- Closes a slide-in battery's tray. Datum: middle of the tray's front bottom edge; y rearward, z up.
- Tray: 38 x 97.5 mm outside, 1.2 mm walls, rim at z 23.4. The bay's roof is at z 24.9.
- Tray bosses at (±14, 5) and (±14, 92.8), tops at z 6.3, cored for 1.7 mm screws, 5 mm long.
- Two soft cells fill y 14.4 to 89.4, x ±17, z 3 to 21, with their long edges rounded by 2 mm. They swell upward with age, by up to 2 mm.
- Two foam strips on the upper cell, 28 x 8 mm and 3.5 mm thick, lie at y 15.4 to 23.4 and y 80.4 to 88.4. The lid must squeeze them, to hold the cells down.
- A plug at the front has its top at z 23.4 and must not rise.
- A latch in the tray's floor, 15 mm wide, bends up from y 74 and ends at y 94.5; its upper face rests at z 1.2. A thumb lifts it, and it must never press on a cell.
- Handled daily outdoors. 60,000 a year.

The lid has only 1.5 mm between rim and bay roof, so it is a 1.2 mm ABS plate with its top at z 24.6. It leaves 2.4 mm over the cells for swelling, squeezes the foam strips into that gap and closes the plug's slot from above.

Two ribs, 2 mm deep, stiffen the plate and fit inside the tray's walls with 0.15 mm a side. They locate the lid while the screws go in. They are only 0.5 mm thick, which puts their inner faces at x 17.15, beside the cells, and still makes the plate about twice as stiff as a plain one. Ribs of 0.9 mm would overhang the cells' rounded edges by 0.25 mm and leave only 1.4 mm above them, where swelling may take 2. Ribs of 0.6 mm would clear the cells by 0.05 mm, and overhang them again once the lid sat to one side by its 0.15 mm of play. Thin ribs alone aren't enough, since the tray's walls leave the cells up to 0.8 mm a side, in which they can stray under the ribs. The designer of the cells' foam is therefore asked for two more strips, of soft foam, 75 x 14 mm and 1 mm thick. One goes down each side of the cells, from z 5 to 19, below the ribs, to keep them in the middle. Even then the ribs clear them by only 0.15 mm, all of which the lid's play can take up, so the first batteries need measuring there.

The bosses lie far below, so four hollow columns reach down to them and the screws sit at their bottoms. Short screws then do the work of 20 mm ones.

Between the rear columns hangs a 0.9 mm rib that ends at z 3.4. It stops the latch at 6.5 degrees. Where the cells end, the latch has then risen to 1.2 + 15.4 · tan 6.5° = 2.95 mm, just short of the cell at 3. The margin is small, so the first mouldings need measuring there.

CAD program (FreeCAD, mm):

```python
"""Battery lid."""

import math
import FreeCAD as App
import Part
from FreeCAD import Vector

THIN = 1.2
RIB = 0.9
DRAFT = 0.6
BOSS_DRAFT = 1
PLAY = 0.15
LEAD_IN = 0.5
SMALL_SCREW = dict(d=1.7, length=5, pilot=1.44, clear=2, well=3.7, boss=3.6)
WELL_WALL = 1
BATTERY_W = 38
BATTERY_L = 97.5
BATTERY_H = 24.6
BATTERY_CORNER = 2.5
LID_RIB_T = 0.5
LID_RIB_H = 2
BATTERY_SCREWS = [(x, y) for x in (-14, 14) for y in (5, 92.8)]
BATTERY_SEAT = 7.3
LATCH_W = 15
LATCH_ROOT = 74
LATCH_ANGLE = 6.5


def tan(degrees):
    return math.tan(math.radians(degrees))


def Round(x, y, d, start, end, draft=BOSS_DRAFT):
    """A boss or hole along z: diameter d at start, growing by its draft toward end."""
    height, base, way = abs(end - start), Vector(x, y, start), Vector(0, 0, end - start)
    if draft:
        return Part.makeCone(d / 2, d / 2 + height * tan(draft), height, base, way)
    return Part.makeCylinder(d / 2, height, base, way)


def outline(x, y, z, length, width, radius=0):
    """A rectangle centred on x, y at height z, with a corner radius."""
    a, b = length / 2 - radius, width / 2 - radius
    corners = [Vector(x + a, y + b, z), Vector(x - a, y + b, z), Vector(x - a, y - b, z), Vector(x + a, y - b, z)]
    if not radius:
        return Part.makePolygon(corners + corners[:1])
    edges = []
    for i, centre in enumerate(corners):
        following = corners[(i + 1) % 4]
        angle = math.radians(90 * (i + 1))
        out = Vector(radius * math.cos(angle), radius * math.sin(angle), 0)
        edges.append(Part.makeCircle(radius, centre, Vector(0, 0, 1), 90 * i, 90 * (i + 1)))
        edges.append(Part.makeLine(centre + out, following + out))
    return Part.Wire(edges)


def Slab(x, y, length, width, start, end, draft=DRAFT, radius=0):
    """A rib, pad or pocket along z: length x width with a corner radius at start, growing by its draft toward end."""
    grow = abs(end - start) * tan(draft)
    first = outline(x, y, start, length, width, radius)
    last = outline(x, y, end, length + 2 * grow, width + 2 * grow, radius + grow if radius else 0)
    return Part.makeLoft([first, last], True, True)


def make_battery_lid():
    under = BATTERY_H - THIN
    lid = Slab(0, BATTERY_L / 2, BATTERY_W, BATTERY_L, under, BATTERY_H, -3, BATTERY_CORNER)
    lid = lid.makeChamfer(LEAD_IN, [e for e in lid.Edges if e.CenterOfMass.z > BATTERY_H - 0.01])
    parts = []
    for s in (1, -1):  # locate and stiffen the lid, beside the cells, which swell
        parts.append(Slab(s * (BATTERY_W / 2 - THIN - PLAY - LID_RIB_T / 2), BATTERY_L / 2,
                          LID_RIB_T, BATTERY_L - 18, under, under - LID_RIB_H, -DRAFT))
    x, y = BATTERY_SCREWS[-1]
    # stops the latch before it reaches the cell
    parts.append(Slab(0, y, 2 * x, RIB, BATTERY_SEAT, under))
    parts.append(Slab(0, y, LATCH_W - 3, RIB, (y - LATCH_ROOT) * tan(LATCH_ANGLE) + THIN + 0.05, BATTERY_SEAT))
    holes = []
    for x, y in BATTERY_SCREWS:
        parts.append(Round(x, y, SMALL_SCREW["well"] + 2 * WELL_WALL, BATTERY_SEAT - 1, under))
        holes.append(Round(x, y, SMALL_SCREW["well"], BATTERY_SEAT, BATTERY_H))
        holes.append(Round(x, y, SMALL_SCREW["clear"], 0, BATTERY_H, 0))
    lid = lid.fuse(parts).removeSplitter()
    for hole in holes:
        lid = lid.cut(hole)
    return lid.removeSplitter()


result = make_battery_lid()
Part.show(result)
```
